Stock in a cut-off stand is clamped against this piece, which sets the cutting angle from 0 to 45 degrees. Datum: the axis of its pivot screw, at the table's surface. A second screw stands 19 mm behind the first. Both are M8 with 16 mm washers, and both clamp the fence to the table. A jaw 72 mm wide pushes back, 13 mm above the table, with up to 1,250 N. It swivels on a pin 20 mm behind its face, and the pin moves straight toward the pivot. To set an angle, the end nearest the disc swings backward. The disc's slot starts 38.8 mm to that side, and the fence may not cover it at any angle. The grinder comes down to 22 mm above the table. Work includes 20 mm tube at 45 degrees. Sparks and grit. Yearly need: 20,000.

A folded angle does this in one piece: S355 sheet, 3 mm, from a progressive die, painted. The foot turns on one 8.5 mm hole, and a curved slot of 19 mm radius spans 45 degrees round the second screw. A quadrant of 35 mm radius keeps metal under that washer.

The face stands 14 mm ahead of the pivot: 8 mm for the washer, 3 mm of bend radius and 3 mm of sheet. It is 21 mm high, under the grinder. It runs 35 mm toward the disc, which stays off the slot through the whole swing, and 57 mm the other way. The long end is for mitres: at 45 degrees a 20 mm tube is pressed 14 + 20 + 20 = 54 mm along it. Set square, with 40 mm of the bend loaded, the stress is 1,250 x 11.5 / 60 = 240 MPa, below the steel's 355. The mitre's end load is to be tested.

The model, in CadQuery:

```python
"""Fence."""

from math import cos, radians, sin, sqrt
import cadquery as cq

M8_HOLE = 8.5
SHEET, BEND_R = 3, 3  # fence
FENCE_END, FENCE_H, FENCE_R, FENCE_PIVOT, FENCE_ARC_R, MITRE = -57, 21, 35, 14, 19, 45  # from its pivot screw
FENCE_HEEL = (-17, -14)  # where the quadrant's edge turns toward the face's long end


def polar(radius, angle):
    """The point at a radius and an angle in degrees about the pivot."""
    return radius * cos(radians(angle)), radius * sin(radians(angle))


def fence_bend():
    """The quarter bend between the fence's foot and its face."""
    r = SHEET + BEND_R
    x = FENCE_PIVOT - r
    s = sqrt(0.5)
    return (
        cq.Workplane("XZ", origin=(0, FENCE_R, 0))
        .moveTo(x, 0)
        .threePointArc((x + r * s, r - r * s), (FENCE_PIVOT, r))
        .lineTo(FENCE_PIVOT - SHEET, r)
        .threePointArc((x + BEND_R * s, r - BEND_R * s), (x, SHEET))
        .close()
        .extrude(FENCE_R - FENCE_END)
    )


def fence_floor():
    """The fence's foot, up to its bend: a quadrant, and a gusset to the long end, on which the jaw bears at a mitre."""
    x = FENCE_PIVOT - SHEET - BEND_R
    arc_end = (-sqrt(FENCE_R**2 - FENCE_HEEL[1] ** 2), FENCE_HEEL[1])
    floor = (
        cq.Workplane("XY")
        .moveTo(0, FENCE_R)
        .threePointArc((-FENCE_R, 0), arc_end)
        .lineTo(*FENCE_HEEL)
        .lineTo(x - SHEET, FENCE_END)
        .lineTo(x, FENCE_END)
        .lineTo(x, FENCE_R)
        .close()
        .extrude(SHEET)
    )
    for at, r in ((arc_end, 8), (FENCE_HEEL, 6), ((x - SHEET, FENCE_END), 2)):
        corner = cq.selectors.NearestToPointSelector((at[0], at[1], SHEET / 2))
        floor = floor.edges("|Z").edges(corner).fillet(r)

    inner, outer = FENCE_ARC_R - M8_HOLE / 2, FENCE_ARC_R + M8_HOLE / 2
    start, middle = 180 - MITRE, 180 - MITRE / 2
    holes = (
        cq.Workplane("XY")
        .moveTo(*polar(inner, 180))
        .threePointArc(polar(inner, middle), polar(inner, start))
        .tangentArcPoint(polar(outer, start), relative=False)
        .threePointArc(polar(outer, middle), polar(outer, 180))
        .tangentArcPoint(polar(inner, 180), relative=False)
        .close()
        .moveTo(0, 0)
        .circle(M8_HOLE / 2)
        .extrude(SHEET)
    )
    return floor.cut(holes)


def fence_face():
    """The fence's face above its bend."""
    z = SHEET + BEND_R
    return (
        cq.Workplane("XY", origin=(FENCE_PIVOT - SHEET, FENCE_END, z))
        .box(SHEET, FENCE_R - FENCE_END, FENCE_H - z, centered=False)
        .edges("|X and >Z")
        .fillet(4)
    )


result = fence_bend().union(fence_floor()).union(fence_face())
```
